The lower end cap of a knee damper carries the pivot eye. It screws into the cylinder on an M28 x 1 thread and is turned until the eye lies square to the valve block, wherever the thread happens to be. Your part then holds it at that angle for good.

From the cylinder's lower face, the cap's shoulder lies 5 mm below, and its external thread starts 3.5 mm below that face. The cylinder is 34 mm outside. Up to one turn of the cap, 1 mm, may be needed to square the eye. The damper pushes with up to 8.5 kN through this joint at each braked step. Fitters must reach the part with a flat spanner. It sits under a cover, with some damp. We make 500 dampers a year.

A pin or a shim would fix the cap only at set angles. A thin nut on the cap's own thread, jammed against the cylinder, locks it at any angle. Anaerobic thread lock on the cap's thread, in both the cylinder and the nut, keeps the pulsing load from working them loose.

It is 3 mm thick, which gives three full threads, or 2.5 with the cap a full turn further in, and leaves 2 mm below it for squaring the eye. Even if this nut took the whole 8.5 kN on 2.5 threads, the shear would be highest in the cap's thread, which is about three quarters metal where it would strip: 8500 / (π x 27 x 2.5 x 0.75) = 53 MPa. 7075-T6 shears at about 330 MPa. The outside matches the cylinder at 34 mm, so the jammed face is as wide as the cylinder's end allows. Two flats at 32 mm take the spanner.

The ring is turned and threaded from 7075 bar, like the parts that it touches, so there is no mixed-metal corrosion. The flats are milled afterwards, and the ring is anodised.

The part in CadQuery (millimetres):

```python
"""Lock ring, from the middle of its lower face. Its upper face, at z = 3, jams against the cylinder's lower face."""

import cadquery as cq

GLAND_R = 20
CYLINDER_R = 17
END_THREAD = 28
LOCK_RING_T = 3
LOCK_RING_FLATS = 32

flats = cq.Workplane("XY").box(2 * GLAND_R, LOCK_RING_FLATS, LOCK_RING_T, centered=(True, True, False))

nut = (
    cq.Workplane("XY")
    .circle(CYLINDER_R)
    .extrude(LOCK_RING_T)
    .edges("%CIRCLE")
    .chamfer(0.3)
    .faces(">Z")
    .workplane(origin=(0, 0, LOCK_RING_T))
    .hole(END_THREAD)
    .intersect(flats)
)

result = nut
```
